On top of a forklift's mast, 2.5 m above the floor, an upright square tube of 150 mm with 4 mm walls and 8 mm outer corner radii carries the navigation scanner. This cap closes the tube's upper end and gives the scanner its level seat. The scanner weighs 0.9 kg, has a 100 mm round base, and takes four M5 screws from below, on a 76 mm circle at 45° to the tube's sides. Its centre lies 10 mm behind the tube's, and a 16 mm cable boss reaches 16 mm down from there. The tube is open below. The mast sways and jolts as the truck drives indoors. Yearly need: 120.

The scanner only needs a flat, stiff seat, so the cap is a plain laser-cut plate of 4 mm S235, the same thickness as the tube's wall. It then welds to the tube evenly and with little warping. Its outline repeats the tube's, 150 mm square with 8 mm corners, so nothing stands proud after painting.

Four 5.5 mm holes on the 76 mm circle take the M5 screws from inside the tube, which is open below for the key. A 24 mm hole in their middle passes the 16 mm cable boss with 4 mm all round. The whole pattern sits 10 mm behind the cap's centre, where the scanner has to be. At 0.9 kg the load is slight even when the mast jolts.

The part in FreeCAD (millimetres):

```python
"""Housing cap."""

import math
import FreeCAD as App
import Part
from FreeCAD import Vector

CLEAR = {3: 3.4, 4: 4.5, 5: 5.5, 6: 6.6, 8: 9, 10: 11, 12: 13.5, 16: 17.5, 20: 22}
PANEL_T = 4
RAIL_X = 258
RAIL_D = 120
RAIL_REAR = RAIL_X - RAIL_D / 2
TIE_T = 25
TIE_X = RAIL_REAR - TIE_T
HOUSING = 150
HOUSING_WALL = 4
LIDAR_X = 88
HOUSING_X = TIE_X - HOUSING / 2
LIDAR_PCD = 76


def circle(d, angles):
    """Points on a pitch circle: at these angles, or so many, evenly spaced."""
    angles = [360 * k / angles for k in range(angles)] if isinstance(angles, int) else angles
    return [(d / 2 * math.cos(math.radians(a)), d / 2 * math.sin(math.radians(a))) for a in angles]


def holes(points, d):
    """Round holes through the panel, as cylinders to cut."""
    return [Part.makeCylinder(d / 2, PANEL_T + 2, Vector(x, y, -1)) for x, y in points]


DIAGONAL = (45, 135, 225, 315)

cap = Part.makeBox(HOUSING, HOUSING, PANEL_T, Vector(-HOUSING / 2, -HOUSING / 2, 0))
corners = [e for e in cap.Edges if e.BoundBox.ZLength > PANEL_T / 2]
cap = cap.makeFillet(2 * HOUSING_WALL, corners)
cap = cap.cut(
    holes([(LIDAR_X - HOUSING_X + x, y) for x, y in circle(LIDAR_PCD, DIAGONAL)], CLEAR[5])
    + holes([(LIDAR_X - HOUSING_X, 0)], 24)
)

result = cap
Part.show(result)
```
